- Moving spring of one relay pole: rests on the break contact, is pushed over to the make contact, and returns by itself.
- Datum: top edge of its brass terminal. The terminal is 3.6 mm wide, and the blade is joined to the 1.85 mm of face below that edge.
- Moving contact: silver rivet, 1 mm shank, with heads 2 mm across and 0.5 mm high on both sides; centred 14.5 mm above the datum.
- Fixed contacts: faces 1.65 mm apart, centred on the blade's plane. The open gap must be 0.5 mm.
- Pusher: a prong 1.1 mm wide presses on the centre line, 9.2 mm above the datum.
- Force on the break contact: at least 0.1 N.
- Current: 3 A at 250 V.
- Pole chamber: about 5.7 mm wide.
- 200,000 a year, two in each relay.

The blade is spring and conductor at once, so it is stamped from phosphor bronze, which does both.

- **Section:** 0.15 x 4 mm. It carries 3 / 0.6 = 5 A/mm² and stays soft: 3 x 105,000 x 0.001125 / 14.5³ = 0.116 N/mm at the rivet.
- **Kink:** in its seat the blade leans 1° at the root, which puts the rivet 0.25 mm off centre, on the break contact. It is formed 4.5° further, so when free the rivet would lie 14.5 x sin 4.5° = 1.14 mm past that contact. Held back, it presses with 0.116 x 1.14 = 0.13 N, and it also returns the pole without a separate spring.
- **Gap:** the rivet with its blade is 0.5 + 0.15 + 0.5 = 1.15 mm thick, which leaves 0.5 mm between the fixed faces.
- **Foot:** 1.85 mm high and flat, for two spot welds on the terminal.
- **Tip:** a 1.05 mm hole takes the rivet. The blade runs 1.6 mm past its centre, so the 2 mm heads are fully backed.

CAD program (build123d, mm):

```python
"""Contact blade. Kinked at its root, so that it presses on the break contact and returns the armature"""

from math import atan2, degrees
from build123d import *

PLAY = 0.15
SEAT_TO = 5
BLADE_T = 0.15
BLADE_W = 4
BLADE_ROOT = 7
BLADE_R = 0.6
TIP_HEIGHT = 21.5
TIP_MARGIN = 1.6
CONTACT_GAP = 0.5
RIVET_HOLE = 1.05
BLADE_LEAN = degrees(atan2(CONTACT_GAP / 2, TIP_HEIGHT - BLADE_ROOT))

# Free, its rivet would lie 1.14 past the break contact: it presses there with 0.13 N, and on the make contact with 0.24 N.
# It is drawn straight; seated, it bows 0.2 toward the pusher
with BuildPart() as blade:
    with BuildSketch(Plane.XZ):
        with BuildLine():
            foot = Line((0, SEAT_TO + PLAY - BLADE_ROOT), (0, 0))
            kink = JernArc(foot @ 1, foot % 1, BLADE_R + BLADE_T / 2, BLADE_LEAN)
            PolarLine(kink @ 1, TIP_HEIGHT + TIP_MARGIN - BLADE_ROOT, direction=kink % 1)
        trace(line_width=BLADE_T)
    extrude(amount=BLADE_W / 2, both=True)
    with Locations(Plane.YZ.rotated((0, -BLADE_LEAN, 0))), Locations((0, TIP_HEIGHT - BLADE_ROOT)):
        Hole(RIVET_HOLE / 2)

result = blade.part
```
